When the battery of a small drone is pushed home, this contact carries one pole's current from the pack to the circuit board above it: 4.6 A in flight and 10.4 A at worst. Take the board's underside as z = 0 and the front end of the plugged pack as y = 0, with the pack lying toward −y and its top at z −3.6. The board is 0.8 mm thick and has two 1.3 mm plated holes at y −1 and +1. Inside the pack, a sprung fork centred at z −7.3 touches the contact at y −2.3; its leaves are 3.4 mm wide and rest 0.2 mm apart, and the slot that leads to them is 1.2 mm wide. Pupils plug the pack many times a day, and 120,000 contacts are needed a year.

A flat blank that stands on edge needs no bending, so I stamp it from 0.8 mm brass and plate it with gold for the many matings. That thickness opens the fork by 0.3 mm a side and leaves 0.2 mm each side in the slot. Square edges at the tongue's tip would scrape the gold off the fork's leaves, and a bevel 0.2 mm deep would still leave the tip 0.4 mm thick, 0.1 mm a side too wide for the gap between them. So I coin a bevel 0.3 mm deep and 0.5 mm long on both faces. It is crowned and ends at about 55°, steeper than the fork's lips at 35°, so the tip's end edges stay off the leaves even when the blade lies against one side of the slot. The blanks are tumbled free of burr before plating.

The tongue is 2.8 mm high and reaches to y −4.9, which is 2.6 mm past the fork's contact point, 2.1 mm of it at full thickness, so a pack that isn't quite home still connects. The post rises 0.4 mm ahead of the pack, then steps back over its top with 0.6 mm to spare, so that both pins meet their holes.

The post is the smallest section that carries the whole current, 1.3 x 0.8 mm. Its 3 mm of length have about 0.2 mΩ, so 10.4 A heats it by only 0.02 W. Two pins and the flat shoulder between them keep the blade square to the board when the pack pushes on it.

The part in CadQuery (millimetres):

```python
"""Battery blade."""

import cadquery as cq

BOARD = 0.8
MAIN_Z = 23.9
MAIN_TOP = MAIN_Z + BOARD
PACK_TOP = 20.3
POLE_Z = 16.6
BLADE_TIP, BLADE_POST, BLADE_PINS, BLADE_STRIP = 17, (22.3, 23.6), (20.9, 22.9), 0.8
BLADE_BEVEL = (0.5, 0.3)  # length and depth of the bevel coined on each face of the tip; tumble free of burr before plating


def blade_outline():
    """The flat of a battery blade, where X is the brief's y + 21.9 and Y is the brief's z + 23.9: two solder pins, a post cranked round the pack's front end, and the tongue that the fork grips."""
    (y0, y1), low, high, crank, top = BLADE_POST, POLE_Z - 1.4, POLE_Z + 1.4, PACK_TOP + 0.6, MAIN_TOP + 0.7
    (a, b), w = BLADE_PINS, BLADE_STRIP / 2
    return [(BLADE_TIP, low, 0.8), (y1, low, 0.8), (y1, MAIN_Z - 1.2, 1), (b + w, MAIN_Z - 0.3, 1), (b + w, top, 0.3), (b - w, top, 0.3), (b - w, MAIN_Z, 0.2), (a + w, MAIN_Z, 0.2),
            (a + w, top, 0.3), (a - w, top, 0.3), (a - w, crank, 0.6), (y0, crank, 0.4), (y0, high, 0.4), (BLADE_TIP, high, 0.8)]


corners = blade_outline()
blade = cq.Workplane("XY").polyline([(x, y) for x, y, _ in corners]).close().extrude(BLADE_STRIP)
for x, y, radius in corners:
    blade = blade.edges(cq.selectors.NearestToPointSelector((x, y, BLADE_STRIP / 2))).fillet(radius)

long, deep = BLADE_BEVEL
for face, way in ((0, 1), (BLADE_STRIP, -1)):  # the bevels are crowned, so that the tip's end edges stay off the fork's leaves
    bevel = (
        cq.Workplane("XZ")
        .moveTo(BLADE_TIP + long, face)
        .threePointArc((BLADE_TIP, face + way * deep), (BLADE_TIP - 0.1, face + way * (deep + 0.2)))
        .lineTo(BLADE_TIP - 1, face - way)
        .close()
        .extrude(MAIN_Z, both=True)
    )
    blade = blade.cut(bevel)

result = blade
```
